Job: carry a zeroing mark for a robot's base axis up from the base casting, so that the mark doesn't depend on thin sheet metal.

The foot stands on a milled shelf, which is the datum. An electrical box 288 mm high sits on the same shelf, and the part passes upright through it, by an opening 41.1 mm square in its floor and another in its top. Keep within that square all the way up, because leads run alongside. A bracket sits on top and must not touch the box.

Positions from the part's centre line, in mm:
- Shelf: M8 × 35 screws come up through 20 mm of casting at (10, −10) and (−10, 10). Dowels of 6 × 16 stand at (10, 10) and (−10, −10).
- Bracket, 6.35 mm thick: M8 × 20 screws at (10, 10) and (−10, −10). Dowels at (10, −10) and (−10, 10).

A side push of about 10 N at the top must not move it noticeably. Yearly need: 300.

Bright square bar already has straight, flat sides, so the part is only sawn, milled square to length at both ends, drilled, tapped and reamed, then painted on its four sides. The ends can't stay as sawn: 0.2 mm out of square across the bar would lean the top over by 0.2 × 289 / 38.1 = 1.5 mm. Mild steel is enough, because stiffness and not strength decides.

The bar is 38.1 mm square. A push of 10 N at the top bends it by 10 × 289³ / (3 × 210,000 × 175,600) = 0.002 mm. The size also leaves 5 mm of steel between each M8 thread and the nearest side.

At 289 mm it ends 1 mm above the box, so the bracket rests on the post and not on sheet metal. The dowels sit 10 mm deep in each end and fix position and angle, while the screws only clamp. Seen from its own end, each hole pattern is the same, so one drilling jig serves both.

CAD program (build123d, mm):

```python
"""Gauge post."""

import math
from collections import namedtuple
from build123d import *

LEAD_IN = 0.5
STRAP = 6.35
PITCH = {3: 0.5, 4: 0.7, 5: 0.8, 6: 1, 8: 1.25, 10: 1.5, 12: 1.75, 14: 2, 16: 2}
TAP_DRILL = {3: 2.5, 4: 3.3, 5: 4.2, 6: 5, 8: 6.8, 10: 8.5, 12: 10.2, 14: 12, 16: 14}
POINT = 0.5 / math.tan(math.radians(59))  # a drill's point, per mm of diameter
FOOT_H = 35
Case = namedtuple("Case", "width height depth")
JUNCTION_BOX = Case(284, 288, 150)
POST_W, POST_XY, POST_PITCH, POST_DOWEL = 38.1, (-322, 32), 20, (6, 16)  # it carries the A1 notch on the casting, right through the junction box
HERE, OVER = Location(), Rot(180, 0, 0)


def outline(corners):
    """A face from corners (a, b); (a, b, radius) is rounded."""
    face = Face(Wire.make_polygon([c[:2] for c in corners]))
    for corner in corners:
        if len(corner) > 2 and corner[2]:
            face = face.fillet_2d(corner[2], [min(face.vertices(), key=lambda v: (Vector(v) - Vector(*corner[:2])).length)])
    return face if face.normal_at().Z > 0 else -face


def spun(corners, at=HERE, degrees=360):
    """The solid that the outline (radius, height) gives about the z of a place."""
    return at * Solid.revolve(Plane.XZ.location * outline(corners), degrees, Axis.Z)


def rod(r, low, high, at=HERE, r_high=None):
    return spun([(0, low), (r, low), (r if r_high is None else r_high, high), (0, high)], at)


def prism(corners, low, high, at=HERE):
    return at * Solid.extrude(Pos(0, 0, low) * outline(corners), (0, 0, high - low))


def oblong(width, height, radius, x=0.0, y=0.0):
    return [(x + i * width / 2, y + j * height / 2, radius) for i, j in ((-1, -1), (1, -1), (1, 1), (-1, 1))]


Drilled = namedtuple("Drilled", "at d depth thread tapped pitch reamed", defaults=(0, 0, 0, False))
Spot = namedtuple("Spot", "at d top")  # a counterbore or spot face, from top down to the place
Ring = namedtuple("Ring", "at inner outer top mouth", defaults=(0,))  # milled between two radii; a lead-in at height mouth
Flat = namedtuple("Flat", "at corners top")  # milled inside an outline
Screws = namedtuple("Screws", "places size length grip locked", defaults=(False,))  # places: where the heads bear; grip: from there to the tapped face


def tapped(at, size, deep, through=False, pitch=0):
    pitch, core = pitch or PITCH[size], size - pitch if pitch else TAP_DRILL[size]
    return Drilled(at, core, deep + (3.6 if through else 2.5) * pitch, size, deep + (2 * pitch if through else 0), pitch)


def moved(screws, by):
    return screws._replace(places=[by * at for at in screws.places])


def within(frame, screws):
    return moved(screws, frame.inverse())


def threads(screws, through=0.0):
    """The tapped holes for a set of screws: blind, or through a wall of this thickness."""
    deep = through or screws.length - screws.grip + 1.5 * PITCH[screws.size]
    return [tapped(at * Pos(0, 0, -screws.grip), screws.size, deep, bool(through)) for at in screws.places]


def dowel_holes(places, d, deep):
    return [Drilled(at, d, deep + 1, reamed=True) for at in places]


def cutter(cut):
    if isinstance(cut, Drilled):
        mouth = [(cut.thread / 2, -cut.tapped), (cut.thread / 2, 2)] if cut.thread else [(cut.d / 2, 2)]
        core = [(cut.d / 2, -cut.depth)] * (cut.depth > cut.tapped) + [(cut.d / 2, -cut.tapped)] * bool(cut.thread)
        return spun([(0, 2), (0, -cut.depth - POINT * cut.d), *core, *mouth], cut.at)
    if isinstance(cut, Spot):
        return rod(cut.d / 2, 0, cut.top, cut.at)
    if isinstance(cut, Flat):
        return prism(cut.corners, 0, cut.top, cut.at)
    wall = [(cut.outer, cut.mouth - LEAD_IN), (cut.outer + 2 * LEAD_IN, cut.mouth + LEAD_IN), (cut.outer, cut.mouth + LEAD_IN)] if cut.mouth else []
    return spun([(cut.inner, 0), (cut.outer, 0), *wall, (cut.outer, cut.top), (cut.inner, cut.top)], cut.at)


BOX_FLOOR = FOOT_H - 2
POST_AT, POST_L = Pos(*POST_XY, BOX_FLOOR), JUNCTION_BOX.height + 1
POST_ENDS = (POST_AT * OVER, POST_AT * Pos(0, 0, POST_L))
POST_SCREWS, GAUGE_SCREWS = (Screws([end * Pos(way * POST_PITCH / 2, way * POST_PITCH / 2, grip) for way in (1, -1)], 8, length, grip, True) for end, grip, length in zip(POST_ENDS, (20, STRAP), (35, 20)))
POST_DOWELS, GAUGE_DOWELS = ([end * Pos(way * POST_PITCH / 2, -way * POST_PITCH / 2) for way in (1, -1)] for end in POST_ENDS)
DOWEL_IN_POST = 10


def post_cuts():
    return [*threads(within(POST_AT, POST_SCREWS)), *threads(within(POST_AT, GAUGE_SCREWS)), *dowel_holes([POST_AT.inverse() * at for at in POST_DOWELS + GAUGE_DOWELS], POST_DOWEL[0], DOWEL_IN_POST)]


blank = prism(oblong(POST_W, POST_W, 0), 0, POST_L)
cuts = post_cuts()
cores = ()

with BuildPart() as piece:
    add(blank)
    for core in cores:
        add(core, mode=Mode.SUBTRACT)
    for kind in (Flat, Ring, Spot, Drilled):
        if tools := [cutter(cut) for cut in cuts if isinstance(cut, kind)]:
            add(tools, mode=Mode.SUBTRACT)

result = piece.part
```
